For spots that a fan spray can't reach, a washing drone carries a nozzle that throws a solid, straight jet. The operator screws it into the live station of a holder, or parks it in a blind one.

- Each station is a G1/4 female thread, 10 mm deep. In the live one a copper ring lies at the bottom: 11.2 mm outside, 7 inside, 1.5 thick. It must be squeezed before anything else touches.
- Stations are 23 mm apart; neighbouring nozzles are 16.5 mm across corners.
- 40 L/min, with at most 12 bar at the nozzle.
- The body must stand 310 bar in case the outlet blocks.
- Tightened with a spanner. Detergent.
- 250 a year.

Flow and pressure fix the outlet. Through 4.5 mm, 40 L/min leaves at 42 m/s, which takes about 9 bar before losses; 4 mm would need 14.

A jet stays solid if the water arrives calm. So the nozzle is long, 72 mm ahead of the holder, with an 8 mm bore 68 mm deep. Water runs there at 13 m/s. A 30° cone, 6.5 mm long, leads it into a straight outlet of another 6.5 mm.

The cone is cut with a taper reamer, as a drill's own point is too blunt. At 140° it would leave a sharp edge, where the stream breaks away: a short outlet behind such an edge passes at best 0.82 of the ideal flow, so 40 L/min would take 13 bar or more, over the limit of 12, and the jet might leave ragged. The 30° cone passes about 0.95 and takes about 10 bar.

The shank is 9 mm. With the 1.5 mm ring it makes 10.5 in a 10 mm station, so the end face squeezes the ring while the hexagon stays 0.5 mm clear. Parked without a ring, the hexagon seats on the holder.

It is turned from 14.287 mm hexagon bar in 316. The first 10 mm stay hexagonal for the spanner; the rest is 14 mm round. The thinnest wall, 1.6 mm at the thread's relief, sees about 96 MPa at 310 bar.

The model, in build123d:

```python
"""Jet tip."""

import math
from build123d import *

BOTTOM = (Align.CENTER, Align.CENTER, Align.MIN)
UP = (0, 0, 1)
DOWN = (0, 0, -1)
G14 = 13.157
TIP_THREAD = 9
JET_D = 14
JET_AF = 14.287
JET_HEX = 10
JET_L = 72
JET_BORE = 4.5
JET_CONE = 30  # from the bore into the outlet, cut with a taper reamer; a drill's point is too blunt


def polar(r, angle):
    return r * math.cos(math.radians(angle)), r * math.sin(math.radians(angle))


def outline(points, plane=Plane.XY):
    """A sketch through corners (u, v) or (u, v, radius)."""
    if sum(a[0] * b[1] - b[0] * a[1] for a, b in zip(points, [*points[1:], points[0]])) < 0:
        points = points[::-1]
    with BuildSketch(plane) as sketch:
        with BuildLine():
            Polyline([p[:2] for p in points], close=True)
        make_face()
        for u, v, radius in (p for p in points if len(p) == 3):
            fillet(sketch.vertices().sort_by_distance((u, v, 0))[0], radius)
    return sketch.sketch


def spin(section):
    """Revolves corners (r, z) about z."""
    revolve(outline(section, Plane.XZ), Axis.Z)


def hole(at, along, d, depth):
    return {"at": tuple(at), "along": tuple(along), "d": d, "depth": depth}


def blind(at, along, d, depth, angle=140):
    """A hole that ends in a cone, the drill's point or a taper reamer's."""
    return {**hole(at, along, d, depth), "point": d / 2 * math.tan(math.radians(90 - angle / 2))}


def drill(holes):
    """Cuts plain and tapped holes; threads are drawn at their major diameter."""
    for h in holes:
        with Locations(Plane(h["at"], z_dir=h["along"])):
            Cylinder(h["d"] / 2, h["depth"], align=BOTTOM, mode=Mode.SUBTRACT)
            if "point" in h:
                with Locations((0, 0, h["depth"])):
                    Cone(h["d"] / 2, 0, h["point"], align=BOTTOM, mode=Mode.SUBTRACT)
            if "tap" in h:
                Cylinder(h["tap"] / 2, h["tap_depth"], align=BOTTOM, mode=Mode.SUBTRACT)


def groove(d, start, width):
    revolve(outline([(d / 2, start), (d, start), (d, start + width), (d / 2, start + width)], Plane.XZ), Axis.Z, mode=Mode.SUBTRACT)


def solid_of(profile):
    return [(0, profile[0][1]), *profile, (0, profile[-1][1])]


def pipe_end(size, end, inward):
    """The chamfered tip of a pipe thread, from the tip inward."""
    return [(size / 2 - 1, end), (size / 2, end + inward)]


RELIEF_W = 2.15
JET_TAIL = [*pipe_end(G14, -TIP_THREAD, 1), (G14 / 2, 0), (JET_AF / 2 - 0.1, 0), (8.4, 0.8)]
JET_NOSE = [(JET_D / 2 - 1, JET_L), (JET_D / 2, JET_L - 1), (JET_D / 2, JET_HEX), (8.4, JET_HEX - 0.8)]
JET_RELIEF = (11.2, -RELIEF_W, RELIEF_W)
JET_BORES = [blind((0, 0, -TIP_THREAD), UP, 8, JET_L - 4, JET_CONE), hole((0, 0, JET_L), DOWN, JET_BORE, 14)]


def hexagon_prism(across, z0, z1, mode=Mode.ADD):
    extrude(outline([polar(across / math.sqrt(3), 60 * k) for k in range(6)], Plane.XY.offset(z0)), z1 - z0, dir=UP, mode=mode)


with BuildPart() as tip:
    spin(solid_of(JET_TAIL + JET_NOSE[::-1]))
    hexagon_prism(JET_AF, -TIP_THREAD, JET_L, Mode.INTERSECT)
    groove(*JET_RELIEF)
    drill(JET_BORES)

result = tip.part
```
